Each pulley of a crawler's track turns on a fixed axle, which must also slide to set the tension. Measure from the track's middle plane, each way.

- Bearings 20 × 42 × 12, pressed onto the axle, from 7 to 19 mm. The pulley sets this distance, and it may come out 0.2 mm short on each side.
- Outside the bearings, the pulley's hub leaves 36 mm across.
- Side plates from 49 to 54 mm, with slots 12.3 mm wide that allow 10 mm of travel.
- In the outer 2 mm of each plate lies a tensioning disc with an 8.4 mm hole. Once set, disc and plate must both be clamped to the axle, even if the sheet is 5 % thin.

If one pulley takes the whole wall force, each bearing carries 2.5 kN. Expect water and grit. 24 a year.

Two bearings load the axle 13 mm from the middle, and the plates hold it about 50 mm out. The bending moment is 2.5 kN × 37 mm = 93 N m, which gives 118 MPa in a 20 mm section. 7075-T6, at about 460 MPa, holds that nearly four times over.

A 25 mm collar in the middle locates the bearings. It is 13.6 mm long, not 14, so that a pulley at the short end of its tolerance still closes. Outside the bearing seats the axle drops to 19.8 mm, and the bearings slide on freely until they reach their seats.

Each end has a 12 mm tenon that runs in the plate's slot. It is only 2.5 mm long and ends 0.5 mm below the tensioning disc. An M8 screw in the end therefore squeezes disc and plate against the axle's shoulder; 5 % of thin sheet takes just 0.25 mm of that gap. The axle is turned and tapped from each end.

The part in FreeCAD (millimetres):

```python
"""Axle."""

import FreeCAD as App
import Part
from FreeCAD import Vector

PITCH = {3: 0.5, 4: 0.7, 5: 0.8, 6: 1, 8: 1.25, 10: 1.5, 12: 1.75, 16: 2}
CORE = {3: 2.5, 4: 3.3, 5: 4.2, 6: 5, 8: 6.8, 10: 8.5, 12: 10.2, 16: 14}
LEAD_IN = 0.5
AXLE_D, AXLE_END_D, AXLE_COLLAR_D, AXLE_COLLAR_L = 20, 19.8, 25, 13.6
BEARING_AT = 7  # from the track's middle plane: the collar leaves 0.2 on each side for the pulley's tolerance
TRACK_BEARING_W = 12
PLATE_T = 5
PLATE_IN = 98
TENON_D = 12
END_THREAD = 8
END_THREAD_L = 20
CAM_T = 2
AXLE_TENON_L = PLATE_T - CAM_T - 0.5  # it ends below the cam's bed in thin sheet too, so the axle's screw clamps cam and plate to its shoulder


def drilled_depth(d, depth, pitch=None):
    return depth + 2 * (pitch or PITCH[d])


def tapped(shape, d, depth, base, direction):
    """Cuts a blind tapped hole into the shape, from base along direction."""
    shape = shape.cut(Part.makeCylinder(d / 2, depth, base, direction))
    return shape.cut(Part.makeCylinder(CORE[d] / 2, drilled_depth(d, depth), base, direction))


def turned(*steps):
    """Revolves a half section, given as corners (diameter, z) or (diameter, z, chamfer), about z."""
    corners = [Vector(s[0] / 2, 0, s[1]) for s in steps]
    points = []
    for i, step in enumerate(steps):
        corner = corners[i]
        if len(step) == 3:
            for neighbour in (corners[i - 1], corners[(i + 1) % len(corners)]):
                points.append(corner + (neighbour - corner).normalize() * step[2])
        else:
            points.append(corner)
    section = Part.Face(Part.makePolygon(points + [points[0]]))
    return section.revolve(Vector(0, 0, 0), Vector(0, 0, 1), 360)


def cross_bar(tenon, *middle):
    """It spans the side plates, with a tenon and a thread at each end; middle is half of its section between them."""
    end = PLATE_IN / 2 + tenon
    half = [*middle, (TENON_D, PLATE_IN / 2), (TENON_D, end, LEAD_IN), (0, end)]
    bar = turned(*half, *[(d, -z, *rest) for d, z, *rest in half[::-1]])
    for side in (1, -1):
        bar = tapped(bar, END_THREAD, END_THREAD_L, Vector(0, 0, side * end), Vector(0, 0, -side))
    return bar.removeSplitter()


collar, seat = AXLE_COLLAR_L / 2, BEARING_AT + TRACK_BEARING_W + 1

result = cross_bar(AXLE_TENON_L, (AXLE_COLLAR_D, collar), (AXLE_D, collar), (AXLE_D, seat), (AXLE_END_D, seat + 1), (AXLE_END_D, PLATE_IN / 2, 0.3))  # k6 under the bearings
Part.show(result)
```
